A low mobile robot has its emergency stop button at the rear. The button must stand on the frame, so that the thin outer skirt can slide off over it.

Datum: the underside of the frame's shelf, on the robot's centreline; x runs rearward from the two fixing points.
- Fixing: M5 clinch nuts in the shelf at x = 0, 22 mm either side of the centreline.
- Button: 16 mm thread, axis level and 22 mm above the datum, seat facing rearward at x = 52.
- The skirt's inner face is at x = 52.8. The button's 30 mm head must pass its 32 mm opening.
- Nuts of neighbouring controls come to 32.3 mm from the centreline; a trim piece starts 39 mm above the datum.
- The frame's end wall stands upright at x = 19, above the datum.
- The same two screws also hold the rear skirt's bracket.
- Load: a 100 N blow along the button's axis.
- Indoors; 200 a year.

The button sits above the shelf's underside and behind its end wall, so the part must pass under the shelf and rise outside that wall. One bend does it: an angle of 3 mm 5052, lasered and folded, with no tooling to pay for at 200 a year.

The blow of 100 N acts 23.5 mm above the middle of the flat leg and bends it with 2.35 N m. Across the two screw holes 51 mm of width remains, so the stress is about 31 MPa, far below the sheet's yield of some 195 MPa.

The head has only 1 mm all round in the skirt's opening. I make the screw holes 6.5 mm for M5, which lets the fitter shift the bracket 0.75 mm to either side to centre the button. The width of 64 mm stays just inside the neighbouring nuts, whose corners must be turned aside if the bracket shifts toward them. The upright ends at 37 mm, 2 mm under the trim. The free corners are rounded.

CAD program (FreeCAD, mm):

```python
"""Stop bracket. x is counted from the robot's middle, so the two fixing points lie at x = 246; z = 0 is the shelf's underside."""

import math

import FreeCAD as App
import Part
from FreeCAD import Vector

CONTROLS_Z = 144
STOP_X = 298
END_ROW_X = 246
T, BEND_R = 3, 3
SHELF_Z = 122  # underside of the frame's shelf, above the floor
BRACKET_X = 230
BRACKET_SCREW_Y = 22
BRACKET_HOLE = 6.5
STOP_BRACKET_W, STOP_BRACKET_TOP = 64, 159
STOP_HOLE = 16.2
SIDES = (-1, 1)  # left, right


def folded(face, tip, y, t, r):
    """The section of a sheet that is bent at right angles, in the plane at y."""
    def point(x, z):
        return Vector(x, y, z)

    def bend(radius):
        """The middle of a bend's arc; both arcs share one centre."""
        d = radius * math.sqrt(0.5)
        return point(face - t - r + d, r - d)

    inner, outer = face - t, face
    start = outer - t - r
    edges = [
        Part.LineSegment(point(BRACKET_X, -t), point(start, -t)),
        Part.Arc(point(start, -t), bend(r + t), point(outer, r)),
        Part.LineSegment(point(outer, r), point(outer, tip)),
        Part.LineSegment(point(outer, tip), point(inner, tip)),
        Part.LineSegment(point(inner, tip), point(inner, r)),
        Part.Arc(point(inner, r), bend(r), point(start, 0)),
        Part.LineSegment(point(start, 0), point(BRACKET_X, 0)),
        Part.LineSegment(point(BRACKET_X, 0), point(BRACKET_X, -t)),
    ]
    return Part.Face(Part.Wire([e.toShape() for e in edges]))


def bracket(face, width, tip, t=T, r=BEND_R):
    """An angle that is screwed under a shelf, at z = 0; its face lies at x = face and runs to z = tip."""
    angle = folded(face, tip, -width / 2, t, r).extrude(Vector(0, width, 0))

    corners = [e for e in angle.Edges if abs(e.CenterOfMass.y) > width / 2 - 0.01]
    angle = angle.makeFillet(5, [e for e in corners if e.CenterOfMass.z > tip - 0.01])

    corners = [e for e in angle.Edges if abs(e.CenterOfMass.y) > width / 2 - 0.01]
    angle = angle.makeFillet(3, [e for e in corners if e.CenterOfMass.x < BRACKET_X + 0.01])

    screws = [Part.makeCylinder(BRACKET_HOLE / 2, t + 2, Vector(END_ROW_X, s * BRACKET_SCREW_Y, -t - 1)) for s in SIDES]
    return angle.cut(screws)


angle = bracket(STOP_X, STOP_BRACKET_W, STOP_BRACKET_TOP - SHELF_Z)
stop_hole = Part.makeCylinder(STOP_HOLE / 2, T + 2, Vector(STOP_X - T - 1, 0, CONTROLS_Z - SHELF_Z), Vector(1, 0, 0))

result = angle.cut(stop_hole)
Part.show(result)
```
